Forty times a year we need the journal on which a prosthetic arm swings at the shoulder. Distances are from the socket's outer face, outward positive: the socket's printed wall reaches from 0 to -3 mm and has an 8.2 mm bore, the yoke's printed disc turns on the journal from 0.8 to 5 mm in an 8.3 mm bore, and a cap closes the disc at 5 mm. An M5 screw passes through everything; behind the wall, in a recess 15.6 mm across, disc springs of 5.2 mm bore push outward with 280 N to squeeze a cork brake ring between wall and disc, which may wear by 0.3 mm, and the arm hangs on the journal with up to 54 N.

The printed disc needs a smooth, round journal, and the wall must not be crushed by the springs. A flanged sleeve turned from aluminium bar does both.

It is 8 mm across with a 5.3 mm bore for the screw. The disc springs touch near the edge of that bore, so a 14 mm flange, 0.8 mm thick, carries their 280 N out to the wall. Over about 100 mm² that is 2.8 MPa on the plastic.

The length is the delicate size. If the sleeve reached the cap, the springs would clamp metal and the cork would go slack. It ends 3.5 mm outside the face, 1.5 mm short of the cap, so 0.3 mm of wear never closes the gap. That leaves 2.3 mm of full journal under the disc, where 54 N gives 3 MPa. A chamfer of 0.4 mm leads the disc on.

The model, in OpenSCAD:

```openscad
// Shoulder sleeve. The yoke's journal. It is piloted in the socket's wall, and its flange spreads the push of the disc springs.
// It ends well short of the cap, so that the disc springs press the cork and not the sleeve.
// z = 0 is the back of the flange, 3.8 mm behind the socket's outer face; z points outward.

$fn = 96;

lead_in = 0.4;  // chamfer of turned ends
sleeve_d = 8;
sleeve_flange = 14;
sleeve_pilot = 3;
sleeve_end_gap = 1.5;
flange_t = 0.8;
cap_hub_z = 5;
sleeve_bore = 5.3;
sleeve_length = flange_t + sleeve_pilot + cap_hub_z - sleeve_end_gap;

// A flanged bush, from the back of its flange.
module bush(bore, d, flange, length) {
    rotate_extrude()
        polygon([
            [bore / 2, 0],
            [flange / 2, 0],
            [flange / 2, flange_t],
            [d / 2, flange_t],
            [d / 2, length - lead_in],
            [d / 2 - lead_in, length],
            [bore / 2, length]
        ]);
}

bush(sleeve_bore, sleeve_d, sleeve_flange, sleeve_length);
```
